- Stops the rim of a drone's plastic canopy from rattling on the hub plate. It need not seal, since cooling air passes beside it.
- It lies on the plate between two neighbouring arms. The plate's edge there has two corners at radius 154 mm, 12° to each side of the middle.
- The canopy's rim is 1.6 mm thick and follows the same corners. Its outer face lies about 149 mm from the centre between the corners.
- The rim stops 32 mm from each arm's centre line, where the canopy is notched.
- Fitted, the rim stands 2 mm above the plate.
- A bracket's foot comes to 144.7 mm from the centre, in the middle.
- Vibration from six rotors, at up to 45 °C. We need 1,800 a year.

A soft strip is enough to stop a rattle, so this is closed-cell foam, which soaks up no water. It is cut from 3 mm sheet and squeezed to 2 mm, so a third of its thickness keeps it pressed on the rim.

The strip is about 5 mm wide, three times the rim. The rim lands on it with more than a millimetre to spare on both sides, even if the canopy sits slightly off. The strip stays just inside the plate's edge, where nothing can peel it, and just clear of the bracket's foot.

It is cut as one piece that turns both corners and ends where the canopy's notches begin. Straight strips would leave joints at the corners. A flat outline needs no tool, only a laser.

The part in FreeCAD (millimetres):

```python
"""Rim cushion. Foam that keeps the canopy's rim from rattling. It seals nothing: cooling air passes round the roots."""

import math
import FreeCAD as App
import Part
from FreeCAD import Vector

HUB_CORNER = 18  # the hub's twelve corners lie this far to each side of the arms
LOWER_R = 154
ROOT_W = 62
CUSHION_T = 3
CUSHION_W = 5


def polar(r, angle):
    return r * math.cos(math.radians(angle)), r * math.sin(math.radians(angle))


def spun(points, angle):
    """Points of the plane, turned about the origin."""
    c, s = polar(1, angle)
    return [(x * c - y * s, x * s + y * c) for x, y in points]


def outline(points):
    """A closed outline as a face."""
    return Part.Face(Part.makePolygon([Vector(x, y, 0) for x, y in [*points, points[0]]]))


NOTCH_W = ROOT_W + 2


def edge(r):
    corner = polar(r, HUB_CORNER)
    return spun([(corner[0], NOTCH_W / 2), corner], -30)


lower = [*edge(LOWER_R - 0.5), *edge(LOWER_R - 0.5 - CUSHION_W)[::-1]]
part = outline([*lower[:2], *[(x, -y) for x, y in (lower[1], lower[0], lower[3], lower[2])], *lower[2:]]).extrude(Vector(0, 0, CUSHION_T))

result = part
Part.show(result)
```
